At the front of a work arbor, a nut clamps a 6 mm steel disc with a 16 mm bore; take the disc's front face as the datum. An M12 stud stands 15 mm out of it, with its last 2.5 mm rounded. Two loose-fitting 4 mm pins come through the disc on an 11.5 mm radius, ending 1 mm below the face, and the nut should cover their holes. It is tightened to 20 N·m with an open spanner, often, by people in gloves and with oil about, and it mustn't gall on a stainless stud. Cutters pass close by, so keep it low. 25 a year.

Stainless on stainless would gall, so the nut is brass, turned from bar.

Its collar is 28 mm across and 3 mm thick. That reaches 14 mm from the axis and covers the pin holes, which end at 13.5. At 20 N·m the thread pulls about 8.3 kN, and the collar spreads it over some 390 mm² of disc, about 21 MPa.

Above the collar the body is 24 mm across, and the whole nut is 9 mm high, three quarters of the thread's diameter. That leaves 6 mm of stud showing. Two flats, 22 mm apart, take an open spanner. They are shallow, about 9.6 mm wide and 6 high, which is enough for 20 N·m and keeps the rest of the body round. The top edge has a 1 mm chamfer, since hands and cutters pass it.

The model, in build123d:

```python
"""Collar nut."""

from build123d import *

LEAD_IN = 0.5
NUT_COLLAR_D, NUT_COLLAR_T, NUT_D, NUT_T = 28, 3, 24, 9
NUT_AF = 22  # two shallow flats, for 20 N m
CENTRE_D = 12
CUT = Mode.SUBTRACT


def about_z(*points):
    """Half section through (diameter, z) points."""
    return Face(Wire.make_polygon([(d / 2, 0, z) for d, z in points]))


c = LEAD_IN
with BuildPart() as nut:
    revolve(about_z((CENTRE_D, 0), (NUT_COLLAR_D, 0), (NUT_COLLAR_D, NUT_COLLAR_T - c), (NUT_COLLAR_D - 2 * c, NUT_COLLAR_T), (NUT_D, NUT_COLLAR_T),
                    (NUT_D, NUT_T - 1), (NUT_D - 2, NUT_T), (CENTRE_D, NUT_T)), Axis.Z)
    with BuildSketch(Plane.XY.offset(NUT_COLLAR_T)):
        Circle(NUT_COLLAR_D)
        Rectangle(NUT_AF, NUT_COLLAR_D, mode=CUT)
    extrude(amount=NUT_T, mode=CUT)

result = nut.part
```
